Three wrist motors, 120 square, 310 long and 17 kg each, hang behind a robot's forearm on this plate. Datum: middle motor's axis on the forearm's rear face; x up, z rearward, in mm.

- Forearm rim: x −258 to 254, y ±55. M6 threads 20 above and below each motor axis at y ±47.5; Ø6 dowels at (−86, −47.5) and (86, 47.5), standing out 8.
- Motor axes: x −172, 0, 172, each with four M8 screws at ±46.
- Outer motors: nose Ø56 × 30 and pulley Ø61 pass through, and slide ±3 in x to tension belts.
- Middle motor: spigot Ø60 × 4. Its 34 mm gear meshes with another on a Ø20 shaft at x −32, in fluid grease that must not reach the belts.
- Two plugs per motor, Ø17, y ±13, face forward: 45 beyond the outer axes, 48 above the middle one.
- 200 a year.

Light weight and a flat, stiff face matter here, so the plate is sand cast in A356 and milled on both sides to 30 mm. The thickness gives the motors' M8 screws 18 mm of thread and leaves depth for a gear pocket.

The outer motors get slots of 70 × 64 mm. A 61 mm pulley passes through and still has its 3 mm of slide each way. Smaller slots beside them let the plugs through.

The gears run in a pocket 42 mm wide and 25 mm deep, milled from behind. Its 5 mm floor holds a lip seal on the shaft, the middle motor closes the back on flange sealant, and a set screw plugs the M8 filling port in the side, so the grease stays in.

Gear centres depend on the dowels. One hole is round and the other a short slot pointing at it, so scatter in their 196 mm spacing cannot jam the plate. The twelve M6 screws sink 12 mm deep, under the motors. The long rear edges are rounded, with small bosses where the motor screws need metal.

The part in build123d (millimetres):

```python
"""Motor plate."""

from collections import namedtuple
from functools import cache
from math import atan2, degrees
from build123d import *

UP, DOWN = Location(), Rot(180, 0, 0)
FAR = Rot(90, 0, 0)
BACK = Rot(0, -90, 0)
PITCH = {3: 0.5, 4: 0.7, 5: 0.8, 6: 1, 8: 1.25, 10: 1.5, 12: 1.75, 16: 2, 20: 2.5, 24: 3}
TAP_DRILL = {3: 2.5, 4: 3.3, 5: 4.2, 6: 5, 8: 6.8, 10: 8.5, 12: 10.2, 16: 14, 20: 17.5, 24: 21}
CLEARANCE = {3: 3.4, 4: 4.5, 5: 5.5, 6: 6.6, 8: 9, 10: 11, 12: 13.5, 16: 17.5, 20: 22}
Cut = namedtuple("Cut", "kind place d depth cored stock lead length pitch", defaults=(0, 0, 0, 0, 0))


def corners(x, y, z=0):
    return [Pos(i * x, j * y, z) for i in (-1, 1) for j in (-1, 1)]


def on(frames, places):
    return [frame * place for frame in (frames if isinstance(frames, list) else [frames]) for place in places]


def at(z):
    return Pos(0, 0, z)


def holes(places, d, depth):
    return [Cut("drill", place, d, depth) for place in places]


def clear(places, size, depth):
    return holes(places, CLEARANCE[size], depth)


def taps(places, size, depth):
    return [Cut("tap", place, size, depth, pitch=PITCH[size]) for place in places]


def tap_drill(size, pitch):
    return TAP_DRILL[size] if pitch == PITCH[size] else size - pitch


def reams(places, d, depth):
    return [Cut("ream", place, d, depth) for place in places]


def sinks(places, d, stock):
    return [Cut("seat", place, d, 0, 0, stock) for place in places]


def seat(place, d, depth, cored=0, stock=0, lead=0):
    return [Cut("seat", place, d, depth, cored, stock, lead)]


def faced(place, d, stock, cored=0, length=0):
    return [Cut("face", place, d, 0, cored, stock, 0, length)]


def slot(place, length, width, depth, stock=0):
    return [Cut("slot", place, width, depth, 0, stock, 0, length)]


def dowel_slot(place, centre, d, depth):
    """It points at the spigot or dowel that centres the piece, so its own dowel only clocks it"""
    toward = (place.inverse() * centre).position
    return slot(place * Rot(0, 0, degrees(atan2(toward.Y, toward.X))), d + 2 * DOWEL_FLOAT, d + 2 * FIT, depth)


FOREARM_Y = 30
FOREARM_DROP = -74
DRAFT = 1.2  # on walls that a pattern forms
STOCK = 3  # on the machined faces of castings
FIT = 0.02
DOWEL_FLOAT = 1  # each way along a dowel's slot
CHANNEL_CORNER = 7
Motor = namedtuple("Motor", "size length notch screw pitch flange spigot nose cap sockets slide", defaults=(0,))
BELT_MOTOR = Motor(120, 310, 46, 8, 46, 14, 56, 30, 0, [Pos(45, y, -4) * DOWN for y in (-13, 13)], 3)  # slots in its flange set the belt
A6_MOTOR = BELT_MOTOR._replace(nose=4, spigot=60, slide=0, sockets=[Pos(48, y, -4) * DOWN for y in (-13, 13)])


def motor_taps(place, motor, depth):
    return taps(on(place, corners(motor.pitch, motor.pitch)), motor.screw, depth)


SLAB_HALF = 55
FOREARM_REAR = -146
SLAB_TOP, SLAB_BOTTOM = 212, -300
MOTOR_PLATE_HEIGHT, MOTOR_PITCH, MOTOR_RISE = 30, 172, 32
MOTOR_PLATE_AT = Pos(FOREARM_REAR, FOREARM_Y, FOREARM_DROP + MOTOR_RISE) * BACK
WRIST_MOTORS = {"A4": Pos(-MOTOR_PITCH, 0, MOTOR_PLATE_HEIGHT) * Rot(0, 0, 180), "A5": Pos(MOTOR_PITCH, 0, MOTOR_PLATE_HEIGHT), "A6": at(MOTOR_PLATE_HEIGHT)}
MOTOR_PLATE_SCREWS = on(list(WRIST_MOTORS.values()), corners(20, 47.5, -12))
PLATE_DOWELS = [Pos(side * MOTOR_PITCH / 2, side * 47.5, 0) for side in (-1, 1)]  # keep the spur gears at their centres
GEAR_CASE_FLOOR, GEAR_CASE_WIDTH, GEAR_SEAL_D = 5, 42, 30
GEAR_CASE_PORT = Pos(-MOTOR_RISE, -SLAB_HALF, 9) * FAR
MOTOR_PLATE_CUTS = (
    faced(DOWN, 120, STOCK, length=530) + faced(at(MOTOR_PLATE_HEIGHT), 120, STOCK, length=530)
    + [cut for place in WRIST_MOTORS.values() for cut in motor_taps(place, BELT_MOTOR, 18)]
    + [cut for axis in ("A4", "A5") for cut in slot(WRIST_MOTORS[axis], 64 + 2 * BELT_MOTOR.slide, 64, MOTOR_PLATE_HEIGHT + 0.5)
       + slot(WRIST_MOTORS[axis] * Pos(45, 0, 0) * Rot(0, 0, 90), 54, 28, MOTOR_PLATE_HEIGHT + 0.5)]
    + slot(WRIST_MOTORS["A6"] * Pos(48, 0, 0) * Rot(0, 0, 90), 49, 23, MOTOR_PLATE_HEIGHT + 0.5) + seat(WRIST_MOTORS["A6"], A6_MOTOR.spigot, A6_MOTOR.nose + 0.5, lead=0.5)
    + slot(Pos(-MOTOR_RISE / 2, 0, MOTOR_PLATE_HEIGHT), GEAR_CASE_WIDTH + MOTOR_RISE, GEAR_CASE_WIDTH, MOTOR_PLATE_HEIGHT - GEAR_CASE_FLOOR)
    + seat(Pos(-MOTOR_RISE, 0, 0) * DOWN, GEAR_SEAL_D, GEAR_CASE_FLOOR + 1, lead=0.5) + holes([GEAR_CASE_PORT], TAP_DRILL[8], 36) + taps([GEAR_CASE_PORT], 8, 12)
    + sinks(MOTOR_PLATE_SCREWS, 11, 12) + clear(MOTOR_PLATE_SCREWS, 6, 18)
    + reams([PLATE_DOWELS[0] * DOWN], 6, 9) + dowel_slot(PLATE_DOWELS[1] * DOWN, PLATE_DOWELS[0], 6, 9))


def chamfered(profile):
    """The corners of a profile, with its chamfers worked in."""
    points = []
    for before, corner, after in zip(profile[-1:] + profile[:-1], profile, profile[1:] + profile[:1]):
        here = Vector(corner[:2])
        ends = [here + (Vector(other[:2]) - here).normalized() * corner[2] for other in (before, after)] if corner[2:] else [here]
        points += [(end.X, end.Y) for end in ends]
    return points


def outline(points):
    with BuildSketch() as sketch:
        with BuildLine():
            Polyline([point[:2] for point in points], close=True)
        make_face()
        for x, y, radius in (point for point in points if point[2:]):
            fillet(sketch.vertices().sort_by_distance((x, y, 0))[0], radius)
    return sketch.sketch


def turned(profile, place=UP, mode=Mode.ADD):
    revolve(place * (Plane.XZ * outline(chamfered(profile))), Axis(place), mode=mode)


def disc(d, z0, z1, place=UP, mode=Mode.ADD):
    with Locations(place * at((z0 + z1) / 2)):
        Cylinder(d / 2, abs(z1 - z0), mode=mode)


def block(x0, x1, y0, y1, z0, z1, place=UP, mode=Mode.ADD):
    with Locations(place * Pos((x0 + x1) / 2, (y0 + y1) / 2, (z0 + z1) / 2)):
        Box(abs(x1 - x0), abs(y1 - y0), abs(z1 - z0), mode=mode)


def prism(sketch, z0, z1, place=UP, mode=Mode.ADD):
    sketch = outline(sketch) if isinstance(sketch, list) else sketch
    extrude(place * at(z0) * sketch, z1 - z0, dir=Plane(place).z_dir, mode=mode)


def rounded(length, width, radius):
    return outline([(i * length / 2, j * width / 2, radius) for i, j in ((-1, -1), (1, -1), (1, 1), (-1, 1))])


def stadium(length, width):
    with BuildSketch() as sketch:
        SlotOverall(length, width)
    return sketch.sketch


@cache
def cutter(kind, d, depth, cored, stock, lead, length, pitch):
    with BuildPart() as tool:
        if kind == "slot":
            prism(stadium(length, d), -depth, stock)
        elif kind == "channel":
            prism(rounded(length, d, CHANNEL_CORNER), -depth, 1)
        elif length:
            block(-length / 2, length / 2, -d / 2, d / 2, 0, stock + 1)
        elif kind == "tap":
            core = tap_drill(d, pitch) / 2
            turned([(0, 0), (d / 2, 0), (d / 2, -depth), (core, -depth), (core, -depth - 2 * pitch), (0, -depth - 2 * pitch)])
        elif lead:
            turned([(0, 0), (d / 2 + lead, 0), (d / 2, -lead), (d / 2, -depth), (0, -depth)])
        else:
            disc(d, -depth, stock + (kind in ("face", "back")))
        if kind == "groove":
            disc(cored, -depth, 0, mode=Mode.SUBTRACT)
    return tool.part


def machine(cuts):
    add([cut.place * cutter(cut.kind, *cut[2:]) for cut in cuts], mode=Mode.SUBTRACT)


@cache
def motor_plate_casting():
    top = MOTOR_PLATE_HEIGHT + STOCK
    middle = (SLAB_TOP + SLAB_BOTTOM) / 2 - MOTOR_PLATE_AT.position.Z
    with BuildPart() as plate:
        with BuildSketch(Plane.XY.offset(-STOCK)):
            with Locations((middle, 0)):
                Rectangle(SLAB_TOP - SLAB_BOTTOM, 2 * SLAB_HALF)
        extrude(amount=top + STOCK, taper=DRAFT)
        fillet(plate.edges().group_by(Axis.Z)[-1].filter_by(Axis.X), 24)
        fillet([edge for edge in plate.edges() if abs(edge.center().X - middle) > 200 and edge.center().Z > 0], 9)
        for place in on(list(WRIST_MOTORS.values()), corners(BELT_MOTOR.pitch, BELT_MOTOR.pitch)):
            turned([(0, -22), (8, -22), (7.3, STOCK), (0, STOCK)], place)
    return plate.part


with BuildPart() as plate:
    add(motor_plate_casting())
    machine(MOTOR_PLATE_CUTS)

result = plate.part
```
